A robot vacuum looks down for stairs with an infrared lamp and an eye, side by side on a small board. This part lets their light through and keeps dust off them. Datum: the board's underside, midway between lamp and eye.
- The lamp and eye hang from the board at x ±4.1. Each needs a room of 3.5 x 6 mm, 6 mm deep.
- The base has two upright shafts at x ±4.1, each 6.5 x 9.5 mm with corners of 1.6. Their upper ends lie 1.1 mm below the datum, on a land of 18 x 12.8 mm. They open to the sloping underside, about 8 to 9.5 mm below the datum at the end toward the robot's rim and 14 mm at the other.
- The board is screwed down on top and can hold the part in place.
- The outer face must stay clear of grit and scraping sills.
- Indoor use, wiped with a damp cloth. 150,000 a year.

Both light paths need a clear, closed floor, so I mould two cups on one flange in clear PC. One piece is quicker to place than two. The flange is 1.1 mm thick and fills the gap between land and board, so the board's screw clamps it and it needs no fastening of its own.

The cups are 6.2 x 9.2 mm outside, which leaves 0.15 mm all round in the shafts. Inside they start at 4.1 x 7.1 and taper by 1 degree, still over 3.8 mm wide at the floor. Walls and floor are about 1.1 mm, like the flange, so the part fills and cools evenly. The cups end 7.5 mm below the board. That is nearly 0.5 to about 2 mm inside the sloping underside at the end toward the rim and about 6.5 mm inside it at the other, so a sill slides past them. At 8 mm their outer edge would lie level with the underside where the shafts are shortest, and a sill could scrape it. The cups are still 6.4 mm deep inside, for the 6 mm that lamp and eye need.

The base's wall between the shafts stands between the two cups and blocks direct light. The clear flange can still pass a little from lamp to eye, and that has to be measured.

The model, in FreeCAD:

```python
"""Cliff window. Two clear cups, for the lamp and the eye of a cliff sensor; z = 0 is the top of their flange."""

import math

import FreeCAD as App
import Part
from FreeCAD import Vector

SIDES = (1, -1)  # toward +x and -x
DRAFT = 1.0
CLIFF_CUP = (6.2, 9.2)
CLIFF_EYE = 4.1
CLIFF_DEPTH = 7.5  # keeps the cups inside the underside where the shafts are shortest
CLIFF_SPAN = 2 * CLIFF_EYE + CLIFF_CUP[0]


def both(x, y):
    return [Vector(s * x, y, 0) for s in SIDES]


def outline(size, corner, z, inset=0):
    """A rounded rectangle at height z, drawn in by the inset."""
    x, y = size[0] / 2 - corner, size[1] / 2 - corner
    radius = corner - inset
    arcs = []
    for cx, cy, start in ((x, y, 0), (-x, y, 90), (-x, -y, 180), (x, -y, 270)):
        angles = [math.radians(start + a) for a in (0, 45, 90)]
        arcs.append([Vector(cx + radius * math.cos(a), cy + radius * math.sin(a), z) for a in angles])
    edges = []
    for i, arc in enumerate(arcs):
        edges.append(Part.Arc(*arc).toShape())
        edges.append(Part.LineSegment(arc[2], arcs[(i + 1) % 4][0]).toShape())
    return Part.Wire(edges)


def block(size, start, end, corner, draft=DRAFT):
    """A drafted rectangle whose sizes hold at the start."""
    inset = abs(end - start) * math.tan(math.radians(draft))
    return Part.makeLoft([outline(size, corner, start), outline(size, corner, end, inset)], True, True)


flange = block((CLIFF_SPAN + 3, CLIFF_CUP[1] + 2.4), 0, -1.1, 2)
cup = block(CLIFF_CUP, -1.1, -CLIFF_DEPTH, 1.6)
pocket = block((CLIFF_CUP[0] - 2.1, CLIFF_CUP[1] - 2.1), 0, 1.1 - CLIFF_DEPTH, 0.5)

cups = flange.multiFuse([cup.translated(p) for p in both(CLIFF_EYE, 0)]).removeSplitter()
for p in both(CLIFF_EYE, 0):
    cups = cups.cut(pocket.translated(p))

result = cups.removeSplitter()
Part.show(result)
```
